- This fork joins a steering shaft to the cross of its universal joint. Datum: the cross centre.
- Shaft end: a hexagon 13.06 mm across flats and 8.5 mm long, starting at a 16 mm round shoulder 32.5 mm from the datum; low-carbon steel. Drive must survive the failure of one fastening.
- Two opposite needle cups, 16 mm nominal (seat 16 H6), lie 11.4 to 19.9 mm from the axis. Each must stay exactly where the press stops, against 1.26 kN outwards.
- The cross, 38.6 mm over its pins, goes in before the cups.
- The mating fork's ears cross at 90 degrees: 24 mm wide, 21.5 mm out, 10 mm past the datum. The joint runs at a 30 degree bend.
- Load: 6.6 kN sideways on each cup, in opposite directions, once without fracture.
- Room: a 50 mm circle about the axis.
- Road salt; 200,000 a year.

At 200,000 a year a pressed bell is cheaper than a forging, and one 6 mm S355 plate gives both ears and collar. S355 can be welded and staked cold.

- **Collar:** a broached 13 mm hexagon grips the shaft by 0.06 mm. The flat face, 22 mm across, takes a weld as the second fastening.
- **Ears:** 24 mm wide, leaving 4 mm beside each bore. Where they begin to flare, 6.6 kN × 16 mm / 576 mm³ = 183 MPa; the bores' edges see more. The tips stop 10 mm past the centre to leave room for bending, so only 2 mm of wall remains there.
- **Window:** 27 mm between flat inner faces, for the other fork's ears.
- **Cup seats:** bored in line, with no shoulder. A shallow 16.4 mm counterbore starts each cup square. Two 3.5 mm wide stakes then hold it at any depth, up to about 1.65 kN.

The model, in CadQuery:

```python
"""Inner yoke."""

from math import cos, hypot, radians, sin, sqrt, tan
import cadquery as cq

FORK_R, PLATE = 21.5, 6
EAR_W, EAR_TIP, EAR_GAP, BORE_D = 24, 10, 27, 16
PILOT_D, PILOT_Z = 16.4, 19.5  # a shallow counterbore starts each cup square
STAKE_W, STAKE_BITE, STAKE_REACH, STAKE_DEPTH = 3.5, 1, 1.2, 1.1
SPIGOT_AF = 13
BELL_AT, BELL_SLOPE, BELL_ROUND, DIE_ROLL = 22, 30, 9, 0.7
NECK_R, NECK_FILLET, NECK_END = 11, 3, 32.5
NECK_LEAD = 0.5
FLARE_AT, FLARE_ANGLE, FLARE_ROUND = 20.5, 65, 7
WINDOW_AT, WINDOW_ROUND = 18.5, 5
CUP_SPAN = 39.8
CUP_GRIP = 0.03
CUP_CORNER, RING_W = 0.8, 0.3
EYE = EAR_TIP - EAR_W / 2
CUP_D, CUP_TOP = BORE_D + CUP_GRIP, CUP_SPAN / 2


def polar(r, angle):
    return cq.Vector(r * cos(radians(angle)), r * sin(radians(angle)))


def slope(angle):
    return tan(radians(angle))


def cup_seats():
    """Both bores of a fork with their counterbores."""
    pilot = cq.Workplane("XY", origin=(0, 0, PILOT_Z)).circle(PILOT_D / 2).extrude(PLATE)
    return (
        cq.Workplane("XY")
        .circle(BORE_D / 2)
        .extrude(PILOT_Z, both=True)
        .union(pilot)
        .union(pilot.mirror("XY"))
    )


def bell(inset=0):
    """What lies within the pressed bell's outer face, or within a face that is inset from it."""
    neck_at, far = BELL_AT + (FORK_R - NECK_R) * slope(BELL_SLOPE), NECK_END + 3 * PLATE
    shift = inset * slope((90 - BELL_SLOPE) / 2)
    shoulder = (shift - BELL_AT, FORK_R - inset)
    neck = (shift - neck_at, NECK_R - inset)
    section = (
        cq.Sketch()
        .polygon([(far, 0), (far, FORK_R - inset), shoulder, neck, (-far, NECK_R - inset), (-far, 0), (far, 0)])
        .vertices(cq.selectors.NearestToPointSelector((*shoulder, 0)))
        .fillet(BELL_ROUND - inset)
        .reset()
        .vertices(cq.selectors.NearestToPointSelector((*neck, 0)))
        .fillet(NECK_FILLET + inset)
        .reset()
    )
    return cq.Workplane("XY").placeSketch(section).revolve(360, (0, 0, 0), (1, 0, 0))


def on_ear_side(edge):
    """Outer edges along the ears' sides; a fillet runs on from them round the tips."""
    p = edge.Center()
    return abs(abs(p.y) - EAR_W / 2) + abs(hypot(p.y, p.z) - FORK_R) < 0.01


def inner_yoke_blank():
    flare_at = cq.Vector(-FLARE_AT, EAR_W / 2)
    flare_end = flare_at + polar(EAR_W / 2, 180 - FLARE_ANGLE)
    bend = FLARE_ROUND * slope(FLARE_ANGLE / 2)
    bend_end = flare_at + polar(bend, 180 - FLARE_ANGLE)

    # outline of the ears
    outline = (
        cq.Workplane("XY")
        .moveTo(EYE, -EAR_W / 2)
        .threePointArc((EAR_TIP, 0), (EYE, EAR_W / 2))
        .lineTo(bend - FLARE_AT, EAR_W / 2)
        .tangentArcPoint((bend_end.x, bend_end.y), relative=False)
        .lineTo(flare_end.x, flare_end.y)
        .lineTo(-NECK_END, flare_end.y)
        .lineTo(-NECK_END, -flare_end.y)
        .lineTo(flare_end.x, -flare_end.y)
        .lineTo(bend_end.x, -bend_end.y)
        .tangentArcPoint((bend - FLARE_AT, -EAR_W / 2), relative=False)
        .close()
        .extrude(2 * FORK_R, both=True)
    )
    # window for the other yoke's ears
    window = (
        cq.Workplane("XY")
        .box(2 * WINDOW_AT, 2 * FORK_R, EAR_GAP)
        .edges("|Y")
        .fillet(WINDOW_ROUND)
    )
    lead_r = SPIGOT_AF / 2 + NECK_LEAD
    lead = cq.Solid.makeCone(lead_r, 0, lead_r, cq.Vector(-NECK_END, 0, 0), cq.Vector(1, 0, 0))
    socket = cq.Workplane("YZ").polygon(6, SPIGOT_AF / cos(radians(30))).extrude(-NECK_END)

    return (
        bell()
        .cut(bell(PLATE))
        .intersect(outline)
        .edges("|X")
        .filter(on_ear_side)
        .fillet(DIE_ROLL)
        .cut(window)
        .cut(cq.Workplane(obj=lead))
        .cut(socket)
        .cut(cup_seats())
    )


yoke = inner_yoke_blank()

floor = FORK_R - STAKE_DEPTH
punch_r, reach_r = BORE_D / 2 + STAKE_BITE, BORE_D / 2 - STAKE_REACH
slab = cq.Workplane("XY").box(2 * BORE_D, STAKE_W, 3 * FORK_R)
punch = (
    cq.Workplane("XY", origin=(0, 0, floor))
    .circle(punch_r)
    .circle(reach_r)
    .extrude(2 * STAKE_DEPTH)
    .intersect(slab)
)

# pushed down onto the cup's rounded corner
corner_r, corner_z = CUP_D / 2 - CUP_CORNER, CUP_TOP - CUP_CORNER
land_r = corner_r - RING_W
lugs = (
    cq.Workplane("XZ")
    .moveTo(punch_r, corner_z)
    .lineTo(CUP_D / 2, corner_z)
    .threePointArc(
        (corner_r + CUP_CORNER * cos(radians(45)), corner_z + CUP_CORNER * sin(radians(45))),
        (corner_r, CUP_TOP),
    )
    .lineTo(land_r, CUP_TOP)
    .tangentArcPoint(
        (reach_r, corner_z + sqrt(CUP_CORNER**2 - (land_r - reach_r) ** 2)), relative=False
    )
    .lineTo(reach_r, floor)
    .lineTo(punch_r, floor)
    .close()
    .revolve(360, (0, 0, 0), (0, 1, 0))
    .intersect(slab)
)

result = (
    yoke.union(lugs)
    .cut(punch)
    .union(lugs.mirror("XY"))
    .cut(punch.mirror("XY"))
)
```
